A brittle ceramic heater, 30 by 30 by 2 mm, must be kept pressed against the underside of an aluminium plate at 100 °C and more. Measured from the centre of that underside, the heater sits in a recess 0.6 mm deep; a silicone pad 10 by 10 by 5 mm lies under its middle and should be squeezed by a fifth, which takes about 80 N. M3 threads wait in the plate at 21.5 mm to either side along y. A thermostat occupies the space beyond x −18, and the plate ends at y ±29. Design the piece that holds pad and heater up, for 3,000 units a year.

The piece has to span the heater and stop at a fixed height, so that the screws can be driven home and the pad alone sets the force. A hat-shaped strip does this: its feet lie on the plate and its crown stands 5.4 mm below, the 1.4 mm of heater that protrudes plus a 4 mm squeezed pad.

Stainless 304 sheet, 1.21 mm thick, is laser-cut and bent. At 26 mm wide, 80 N over the 43 mm between screws gives at most 80 x 43 / 4 / 6.3 = 136 MPa, and under 0.2 mm of bend against 1 mm of squeeze.

The webs are 31 mm apart inside, 0.5 mm clear of the heater on each side. Bends have an inner radius of 1.25 mm, about one thickness, and the 3.4 mm screw holes stay clear of them.

CAD program (OpenSCAD, mm):

```openscad
// Heater clamp.

$fn = 96;

M3_HOLE = 3.4;
HEATER_T = 2;
SEAT_DEEP = 0.6;
PAD_T = 5;
PAD_SQUEEZE = 0.2;
CLAMP_T = 1.21;
CLAMP_R = 1.25;
CLAMP_W = 26;
CLAMP_L = 53;
CLAMP_SPAN = 31;
CLAMP_SCREW = 21.5;
CLAMP_DROP = HEATER_T - SEAT_DEEP + PAD_T * (1 - PAD_SQUEEZE);
CLAMP_SCREWS = [[0, -CLAMP_SCREW], [0, CLAMP_SCREW]];

t = CLAMP_T;
web = (CLAMP_SPAN + CLAMP_T) / 2;
end = CLAMP_L / 2;
bend = CLAMP_R + t / 2;  // bend radius at mid-thickness
eps = 0.01;

function arc(c, r, a0, a1, n = $fn / 4) =
    [for (i = [0 : n]) let (a = a0 + (a1 - a0) * i / n) c + r * [cos(a), sin(a)]];

// One face of the bent strip, d above its mid-line
function strip_face(d) = concat(
    [[-end, -t / 2 + d]],
    arc([-web - bend, -t / 2 - bend], bend + d, 90, 0),
    arc([-web + bend, -CLAMP_DROP - t / 2 + bend], bend - d, 180, 270),
    arc([web - bend, -CLAMP_DROP - t / 2 + bend], bend - d, 270, 360),
    arc([web + bend, -t / 2 - bend], bend + d, 180, 90),
    [[end, -t / 2 + d]]
);

function reversed(p) = [for (i = [len(p) - 1 : -1 : 0]) p[i]];

module clamp() {
    difference() {
        rotate([90, 0, 90])
            linear_extrude(CLAMP_W, center = true)
                polygon(concat(strip_face(-t / 2), reversed(strip_face(t / 2))));
        for (p = CLAMP_SCREWS)
            translate([p[0], p[1], -t - eps])
                cylinder(d = M3_HOLE, h = t + 2 * eps);
    }
}

clamp();
```
